Two posts of a toy-sized truck need joining at the top by a piece that also carries the roof. There is one such piece at each end of the bay, 40,000 a year.

Measure from the ridge, where the planes of the two roof plates' undersides meet on the centre line. The plates fall away at 20 degrees to each side and are 4 thick. Each has an M3 screw 15.1 down the slope, square to the plate, and a free 3.3 hole 31.1 down.

The posts are 8 wide with inner faces at 39 to each side. Each has an M3 screw hole 19.5 below the ridge and a free 3.3 hole 8 below that.

Cargo passes underneath: stay within 40 of the ridge's height. A pupil's push on the roof bends each upper corner with 0.5 N m. Nuts must not need a spanner.

A gable that fills the room between posts and roof makes one stiff frame of them. It is ABS, 3 thick, with two ribs that bring the section to 5.2 deep. The ribs also form a channel, 5.7 wide halfway between the nuts, which keeps the nuts from turning. At the knee the section modulus is about 17 mm³, so 0.5 N m gives some 29 MPa. That is close for ABS, so the ribs have 6 mm inside radii at the knees and the frame needs a load test.

Each leg has a screw and, 8 below it, a peg 2.5 long, so the post can't swing. A small cone on each slope finds the roof plate's free hole.

The roof screws lean 20 degrees from the mould's draw. Their holes are upright slots, 4.4 × 3.5, so the core forms them. Only the legs' pegs and holes need slides, one a side. The width narrows from 8.8 at the ridge to 8.1 at the feet as draft.

CAD program (build123d, mm):

```python
"""Roof bracket. A gable that makes one rigid frame of two posts and carries both roof plates."""

import math
from build123d import *

PITCH = 8  # hole grid of every frame piece
HOLE = 3.3  # clearance for M3
SEAT_DRAFT = 0.6  # on the sides, ribs, channel, slots and pegs
PLATE_R = 3
LEG = 3  # thickness of a bracket
NUT_CHANNEL = (5.7, 2.2, 1.15)  # between the ribs that keep an M3 nut from turning, and their height; the third value is not used here, where the ribs are about 1.4 thick
PEG = (3, 0.4)  # a peg that finds a hole of the grid, and its lead-in
POST_GRID = (9, 1)
POST_X = 39  # inner face
ROW_Z = 58  # lowest hole of each post; names in _Z and the eave's z count from the ground, the part itself from the ridge
POST_TOP_Z = ROW_Z + (POST_GRID[0] - 1) * PITCH
ROOF_SLOPE = 20
EAVE = (40.5, 126.8)  # x and z of the roof's lower edge
ROOF_BOLT = 3.5 * PITCH  # up the slope from the eave
ROOF_LEG_Z = 109  # lower end of the roof bracket
GABLE_W = 8.8  # the roof bracket at the ridge, which it spans
GABLE_R = (2, 6)  # outside and inside its knees
GABLE_PEG = 2.5  # into the post
ROOF_SLOT = (4.4, 3.5)  # for the roof's screws
ROOF_CONE = (3.2, 2.1, 1.3)  # finds a hole of the roof plate: foot, top and height
UP = (Align.CENTER, Align.CENTER, Align.MIN)
SIDES = (1, -1)


def slope(degrees):
    return math.tan(math.radians(degrees))


def facing_down(z):
    """A sketch plane at z from which an extrusion runs down; a sketch on it is mirrored in y."""
    return Plane(origin=(0, 0, z), x_dir=(1, 0, 0), z_dir=(0, 0, -1))


def peg(length):
    """A locating peg that stands on z = 0."""
    with BuildPart() as pin:
        Cone(PEG[0] / 2, PEG[0] / 2 - length * slope(SEAT_DRAFT), length, align=UP)
        chamfer(pin.edges().sort_by(Axis.Z)[-1], PEG[1])
    return pin.part


RAFTER = EAVE[0] / math.cos(math.radians(ROOF_SLOPE))  # from the eave to the ridge
RIDGE_Z = EAVE[1] + EAVE[0] * slope(ROOF_SLOPE)
GABLE_FOOT = ROOF_LEG_Z - RIDGE_Z
GABLE_BOLT = POST_TOP_Z - RIDGE_Z


def gable_section(inset, radius):
    """The room between the posts and under the roof, less an inset; the ridge is its origin. Inside the bracket its sides have draft,
    and the ribs, which lie further in than the legs, run out below the nuts."""
    lean, top = slope(SEAT_DRAFT) if inset else 0, -inset / math.cos(math.radians(ROOF_SLOPE))
    knee, leg = top - (POST_X - inset) * slope(ROOF_SLOPE), min(inset, LEG)
    stations = [(inset, knee), (inset, GABLE_BOLT - PITCH / 2), (leg, GABLE_FOOT + PLATE_R), (leg, GABLE_FOOT)]
    half = [(POST_X - inward + (GABLE_BOLT - z) * lean, z) for inward, z in (stations if inset > LEG else stations[::3])]
    with BuildSketch() as section:
        Polygon((0, top), *[(-x, z) for x, z in half], *half[::-1], align=None)
        fillet(section.vertices().group_by(Axis.Y)[-2], radius)
        if inset:
            fillet(section.vertices().sort_by(Axis.Y)[-1], 2 * GABLE_R[1])
    return section.sketch


gap, rib_h, _ = NUT_CHANNEL
rafters = [Plane.XY.rotated((0, s * ROOF_SLOPE, 0)) for s in SIDES]
slot = rafters[0].from_local_coords((RAFTER - ROOF_BOLT, 0, -LEG / 2))
middle = (slot.Z + GABLE_BOLT) / 2  # halfway between the nuts, the channel has its size
with BuildPart() as bracket:
    extrude(Plane.XZ * gable_section(0, GABLE_R[0]), amount=GABLE_W, both=True)
    extrude(Plane.XZ * gable_section(LEG + rib_h, GABLE_R[1]), amount=GABLE_W, both=True, mode=Mode.SUBTRACT)
    with BuildPart(mode=Mode.SUBTRACT):  # the nuts' channel, between two ribs
        with BuildSketch(Plane.XY.offset(GABLE_FOOT)):
            Rectangle(4 * POST_X, gap + 2 * (middle - GABLE_FOOT) * slope(SEAT_DRAFT))
        extrude(amount=-GABLE_FOOT, taper=SEAT_DRAFT)
        extrude(Plane.XZ * gable_section(LEG, 0.5), amount=GABLE_W, both=True, mode=Mode.INTERSECT)
    with BuildSketch(facing_down(0)):  # draft on both sides
        Rectangle(4 * POST_X, GABLE_W)
    extrude(amount=-GABLE_FOOT, taper=SEAT_DRAFT, mode=Mode.INTERSECT)
    fillet(bracket.edges().group_by(Axis.Z)[0].filter_by(Axis.X), PLATE_R - 0.2)
    with BuildSketch(Plane.YZ):
        with Locations((0, GABLE_BOLT)):
            Circle(HOLE / 2)
    extrude(amount=POST_X, both=True, mode=Mode.SUBTRACT)
    with BuildSketch(Plane.XY.offset(slot.Z - LEG)):  # upright slots, which need no slide
        with GridLocations(2 * slot.X, 0, 2, 1):
            SlotOverall(*ROOF_SLOT)
    extrude(amount=2 * LEG, taper=SEAT_DRAFT, mode=Mode.SUBTRACT)
    with Locations(*[Location((s * POST_X, 0, GABLE_BOLT - PITCH), (0, s * 90, 0)) for s in SIDES]):
        add(peg(GABLE_PEG))
    for s, rafter in zip(SIDES, rafters):
        with Locations(rafter), Locations((s * (RAFTER - ROOF_BOLT + 2 * PITCH), 0)):
            Cone(ROOF_CONE[0] / 2, ROOF_CONE[1] / 2, ROOF_CONE[2], align=UP)

result = bracket.part
```
